A mower's engine drives its cutter by a long belt, kept tight by a sprung arm. Design the upright wall that carries this arm.

From the arm's pivot, in mm rearward and up:

- Fixed to a cross beam's rear face at −120, from −12 to +28.
- Fixed to the engine deck: its front face at +180, from −136 to −99, and its top at −99, from there rearward.
- Pivot pin, 20 mm, at (0, 0). Load up to 0.5 kN, 30 mm off the wall.
- Spring anchor, 16 mm, at (−10, −164), pulled with 360 N.
- The arm's own 16 mm spring pin reaches into the wall at 110 mm radius. The wall must limit its swing to 6° to 28° above horizontal.
- An M10 bolt at (310, −66) stops the clutch housing from turning.
- M6 bolts for a belt guard at (195, −68), (378, −68) and (75, 94).

Engine vibration; 200 a year.

One flat plate can hold everything the belt tensioner needs, so the distances between pivot, spring and stop come from a single laser cut. I choose 4 mm S355. The pivot load makes a moment of only 500 N × 30 mm = 15 N m on the plate.

The outline bridges the beam and the deck. Its corners are left sharp where it is welded and rounded to 10 mm elsewhere. A leg reaches down to the spring anchor, and an arm runs rearward along the deck to the clutch bolt.

A curved slot 17 mm wide, at 110 mm radius, takes the arm's 16 mm pin. Its ends are the arm's stops, so no separate brackets are needed. The two fixed pins go into holes 0.2 mm over size and are welded. A window removes metal from the middle.

The model, in FreeCAD:

```python
"""Jockey wall: the plate that carries the belt tensioner's arm.

x runs rearward and y up. The origin is the machine's, so the arm's pivot lies at (260, 464); take that off to get the brief's places.
The arm swings on the side of the face z = 0.
"""

import math

import FreeCAD as App
import Part
from FreeCAD import Vector

CLEAR = {3: 3.4, 4: 4.5, 6: 6.6, 8: 9, 10: 11, 12: 13.5}  # ISO 273 medium
EDGE_BREAK = 0.3  # brushes break the cut edges of large sheets; small pieces are tumbled instead
LIFT_PIN_D = 20
STOP_BAR = (16, 50)
CRANK = (570, 495)
CLUTCH_STOP_R = 97
CLUTCH_STOP = (CRANK[0], CRANK[1] - CLUTCH_STOP_R)
JOCKEY_PIVOT = (260, 464)
JOCKEY_ANGLE = 19.5
JOCKEY_RANGE = (-13.5, 8.5)
JOCKEY_WALL_T = 4
JOCKEY_WALL = [(140, 452), (224, 440), (230, 282), (268, 282), (400, 334), (440, 334), (440, 365), (655, 365), (655, 412), (470, 412), (394, 470), (380, 532), (350, 576), (320, 576),
               (262, 498), (140, 492)]
JOCKEY_WALL_WINDOW = [(256, 426), (262, 322), (404, 370), (416, 404), (366, 444)]
SPRING_ANCHOR = (250, 300)
SPRING_REACH = 110
BELT_GUARD_BOLTS = [(455, 396), (638, 396), (335, 558)]


def rounded(points, radius):
    """A polygon with round corners: one radius for all, or one for each."""
    radii = radius if isinstance(radius, list) else [radius] * len(points)
    corners = [Vector(x, y, 0) for x, y in points]
    bends = []
    for i, (at, r) in enumerate(zip(corners, radii)):
        back = (corners[i - 1] - at).normalize()
        ahead = (corners[(i + 1) % len(corners)] - at).normalize()
        half = back.getAngle(ahead) / 2
        start = at + back * (r / math.tan(half))
        middle = at + (back + ahead).normalize() * (r / math.sin(half) - r)
        end = at + ahead * (r / math.tan(half))
        bends.append((start, middle, end))
    edges = []
    for i, (start, middle, end) in enumerate(bends):
        edges.append(Part.LineSegment(bends[i - 1][2], start).toShape())
        if radii[i]:
            edges.append(Part.Arc(start, middle, end).toShape())
    return Part.Face(Part.Wire(edges))


def holes(points, diameter):
    return [Part.makeCylinder(diameter / 2, JOCKEY_WALL_T, Vector(x, y, 0)) for x, y in points]


def polar(radius, angle):
    return Vector(radius * math.cos(math.radians(angle)), radius * math.sin(math.radians(angle)), 0)


def slot_arc(center, radius, start, end, width):
    """A slot with round ends along an arc, from one angle to the other."""
    c = Vector(center[0], center[1], 0)
    r = width / 2
    inner, outer, middle = radius - r, radius + r, (start + end) / 2
    return Part.Face(Part.Wire([
        Part.Arc(c + polar(outer, start), c + polar(outer, middle), c + polar(outer, end)).toShape(),
        Part.Arc(c + polar(outer, end), c + polar(radius, end) + polar(r, end + 90), c + polar(inner, end)).toShape(),
        Part.Arc(c + polar(inner, end), c + polar(inner, middle), c + polar(inner, start)).toShape(),
        Part.Arc(c + polar(inner, start), c + polar(radius, start) + polar(r, start - 90), c + polar(outer, start)).toShape(),
    ]))


def cut_edges(sheet):
    """The edges round both faces of a flat sheet."""
    return [e for e in sheet.Edges if e.BoundBox.ZLength < JOCKEY_WALL_T / 2]


up = Vector(0, 0, JOCKEY_WALL_T)

welded = ((140, 452), (140, 492), (440, 334), (440, 365), (655, 365))
wall = rounded(JOCKEY_WALL, [0 if at in welded else 10 for at in JOCKEY_WALL]).extrude(up)
openings = [rounded(JOCKEY_WALL_WINDOW, 10).extrude(up)]
openings += holes([JOCKEY_PIVOT], LIFT_PIN_D + 0.2)
openings += holes([SPRING_ANCHOR], STOP_BAR[0] + 0.2)
openings += holes([CLUTCH_STOP], CLEAR[10])
openings += holes(BELT_GUARD_BOLTS, CLEAR[6])
# the arm's spring pin ends its travel in this slot
swing = slot_arc(JOCKEY_PIVOT, SPRING_REACH, JOCKEY_ANGLE + JOCKEY_RANGE[0], JOCKEY_ANGLE + JOCKEY_RANGE[1], STOP_BAR[0] + 1)
openings.append(swing.extrude(up))
wall = wall.cut(openings).Solids[0]
wall = wall.makeChamfer(EDGE_BREAK, cut_edges(wall))

result = wall
Part.show(result)
```
